This piston carries the seal of a hand dispenser up and down a glass cylinder. Heights are from the inner floor of the cup-shaped seal on its lower end.

- Cylinder: 18.4 mm bore, unlubricated.
- Seal: cup bore 16.9 mm, narrowing to 16.4 mm below 1.7 mm height. An inner bead, 16.1 mm in diameter, lies at 7.3 to 7.7 mm, and the cup ends at 9 mm. Its lip is at 3.5 mm, backed by a 13.5 × 2 mm O-ring that must be squeezed to 1.6 mm.
- Stiffener: a stainless tube, 12 mm in diameter, from 0 to 129.5 mm.
- Drive: a flange lands at 141.5 mm. Below it hangs a 13.8 mm stub, 11 mm long, with six sprung fingers barbed to 14.6 mm, whose catch faces are 9.05 mm below the flange. The piston must swivel on it.
- Loads: 30 N either way.
- Reagent vapour; steam at 121 °C. 20,000 a year.

ETFE slides on dry glass, resists vapour and can be injection moulded, so it is moulded straight over the steel tube. Two pins centre the tube, and the wall over most of the length is an even 3 mm.

The body is 18.1 mm in diameter, 0.15 mm clear of the glass on each side. At the lower end a groove with a 13.7 mm floor squeezes the O-ring behind the lip. Only 0.85 mm of ETFE covers the tube there. The seal's pull does not cross that section, because its bead catches on a ledge higher up, at 7 mm.

The upper end has a 14 mm socket with a 14.9 mm groove, where the barbed fingers snap in and turn freely. Lifting with 30 N loads about 10 mm² of ledge, or 3 MPa. Pressing goes straight from the flange into the piston's end.

The socket and its groove are bored after moulding, since a plain core could not leave the undercut.

The part in OpenSCAD (millimetres):

```openscad
// Piston. Moulded over its core. The nose has a groove for the O-ring and one for the seal's bead.

$fn = 96;

WALL = 2;
PLAY = 0.3;  // gap in height between the seal's upper end and the shoulder
RIM_Z = 240;
FLOOR_H = 41;
BARB = 0.4;
SQUEEZED = 1.6;
PISTON_D = 18.1;
CORE_D = 12;
STUB_D = 14;
STUB_CATCH = 9;
SWIVEL_DEPTH = 12;
SWIVEL_GROOVE = 14.9;
SEAL_H = 11;
SEAL_FLOOR = 2;
SEAL_BORE = 16.9;
SEAL_CATCH = 9;
LIP_Z = 5.5;
SLEEVE_Z = 294.5;
SLEEVE_H = 137;
ADJUST_ROOM = 1.5;
ADJUST_DROP = 3.5;
FLOOR_Z = RIM_Z + FLOOR_H;
SEAT_Z = SLEEVE_Z + SLEEVE_H;
ADJUST_Z = SEAT_Z - ADJUST_DROP - ADJUST_ROOM - WALL;
PISTON_L = ADJUST_Z - FLOOR_Z - SEAL_FLOOR;
CORE_L = PISTON_L - SWIVEL_DEPTH;

r = PISTON_D / 2;
nose = SEAL_BORE / 2 - 0.05;
floor = SEAL_BORE / 2 - SQUEEZED;
neck = SEAL_BORE / 2 - BARB - 0.05;
low = LIP_Z - SEAL_FLOOR - 1.3;
high = LIP_Z - SEAL_FLOOR + 1.3;
catch = SEAL_CATCH - SEAL_FLOOR;
end = SEAL_H - SEAL_FLOOR + PLAY;

rotate_extrude()
    polygon([
        [CORE_D / 2, 0],
        [nose - 0.7, 0],
        [nose - 0.25, 1.2],
        [nose - 0.25, low],
        [floor, low],
        [floor, high],
        [nose, high],
        [nose, catch],
        [neck, catch],
        [neck, end],
        [r, end],
        [r, PISTON_L],
        [STUB_D / 2, PISTON_L],
        [STUB_D / 2, PISTON_L - STUB_CATCH],
        [SWIVEL_GROOVE / 2, PISTON_L - STUB_CATCH],
        [SWIVEL_GROOVE / 2, CORE_L + 0.5],
        [STUB_D / 2 - 0.3, CORE_L + 0.5],
        [STUB_D / 2 - 0.3, CORE_L],
        [CORE_D / 2, CORE_L]
    ]);
```
